One design of pin serves two joints in a lamp's linkage, so 20 are needed a year for ten lamps.

In the first joint it is fixed in a nylon eye, in a 3.0 mm hole 7.3 mm long, and an aluminium lever swings on it. The lever starts 0.2 mm beyond the eye's face. Its 3.0 mm hole is 3.76 mm long and opens into a recess 5.4 mm across and 1 mm deep. The load is 34 N.

In the second it holds a shielded 3 x 7 x 3 mm ball bearing against the end of a nylon arm, whose 3.0 mm hole is 12 mm deep measured from the bearing's outer face. Here the load is 40 N. Both joints are indoors, and the first runs dry.

The pin must turn freely in one hole, take adhesive in another and retain what it carries. I turn it from 303 stainless bar, which machines well and doesn't rust in a dry joint.

The shank is 2.96 mm, 0.04 mm under the holes: enough to swing, and a thin gap for adhesive. Its length of 11.26 mm equals the eye, the gap and the lever's hole. In the arm the same length leaves 8.26 mm bonded behind the bearing. A head 4 mm across and 1 mm thick lies flush in the lever's recess. The bearing limits its width: the inner ring is only about 4.2 mm across, so a 5 mm head would reach 0.4 mm over the shield all round and could rub on it. The 4 mm head stays on the inner ring, and still overlaps the lever's hole by 0.5 mm all round.

The worst bending is at the eye, with the load 2.1 mm out at the lever's middle: 34 x 2.1 / 2.55 mm³ = 28 MPa. At the bearing it is 40 x 1.5 / 2.55 = 24 MPa. The 0.3 mm chamfer at the tip helps it enter.

The model, in build123d:

```python
"""Link pin."""

from build123d import *

LEAD_IN = 0.3
PLATE_T = 4.76
TURNED_PIN_D = 2.96
CRANK_Y = 15.5
PINION_END = 23
EYE_Y = 8
LINK_PIN_HEAD = (4, 1)  # diameter, thickness; it stays on the bearing's inner ring, about 4.2 across
LEVER_Y = CRANK_Y


def half_section(*points):
    """A profile in (radius, z), to revolve."""
    with BuildSketch(Plane.XZ) as profile:
        Polygon(*points, align=None)
    return profile.sketch


def flanged_bush(outside, bore, length, flange_d, flange_t):
    r, flange = outside / 2, flange_d / 2
    with BuildPart() as piece:
        revolve(half_section((bore / 2, -flange_t), (flange, -flange_t), (flange, 0), (r, 0), (r, length - LEAD_IN), (r - LEAD_IN, length), (bore / 2, length)), Axis.Z)
    return piece.part


PIN_SEAT_Y, CRANK_PIN_Y = (y - LINK_PIN_HEAD[1] for y in (LEVER_Y + PLATE_T, PINION_END))  # the undersides of two pins' heads; this pin uses only the first

result = flanged_bush(TURNED_PIN_D, 0, PIN_SEAT_Y - EYE_Y, *LINK_PIN_HEAD)
```
